Two parallel arms carry a heavy test roller and must rise and fall together. This cross member joins them. The arms are 60 mm high and 30 thick, with their inner faces 1,090 mm apart; a 13 mm steel plate at each end of this member takes the screws to the arm. At its middle, two steel eyes with roots 44 mm wide are welded on, 27 mm apart, holding a pin 115 mm from the member's axis. An actuator pushes that pin roughly at right angles to the eyes with up to 6.8 kN when the roller is lifted, a few times for each test. Dry lab. One per machine, 12 a year.

The push arrives at mid-span and off the axis, so this member is bent and twisted at once. That calls for a closed section, and an open channel would twist far too easily.

I take 60 × 60 × 4 mm square tube in S355, level with the 60 mm arms. Half the push over about 540 mm gives 3,400 × 0.54 = 1,840 N m, or about 127 MPa. The twist is 6,800 × 0.115 / 2 = 391 N m to each arm, which adds only 16 MPa of shear. That is well below half the yield stress.

The tube's outer corners have an 8 mm radius, so each face is flat over 44 mm, just the width of the eyes' roots. It is sawn 1,064 mm long: 1,090 less the two end plates, which are faced after welding. With both ends welded shut the air inside must escape, so there is one 6 mm vent hole in one wall, a quarter of the length from the middle and clear of the welded eyes.

The model, in CadQuery:

```python
"""Arm tube."""

import cadquery as cq

TUBE_WALL, TUBE_CORNER = 4, 8  # EN 10219 hollow sections
VENT_HOLE = 6  # lets the air out of welded tubes
BAR = 60
ARM_X = 545
ARM_TUBE_END = 13
ARM_TUBE_LENGTH = 2 * (ARM_X - ARM_TUBE_END)


def rounded_bar(width, height, length, corner):
    return cq.Workplane("XY").box(width, height, length).edges("|Z").fillet(corner)


def hollow_section(width, height, length, wall=TUBE_WALL, corner=TUBE_CORNER):
    bore = rounded_bar(width - 2 * wall, height - 2 * wall, length, corner - wall)
    return rounded_bar(width, height, length, corner).cut(bore)


def square_tube(length, wall=TUBE_WALL, corner=TUBE_CORNER):
    vent = (
        cq.Workplane("ZX", origin=(0, -BAR / 2, 0))
        .moveTo(length / 4, 0)
        .circle(VENT_HOLE / 2)
        .extrude(wall)
    )
    return hollow_section(BAR, BAR, length, wall, corner).cut(vent)


result = square_tube(ARM_TUBE_LENGTH)
```
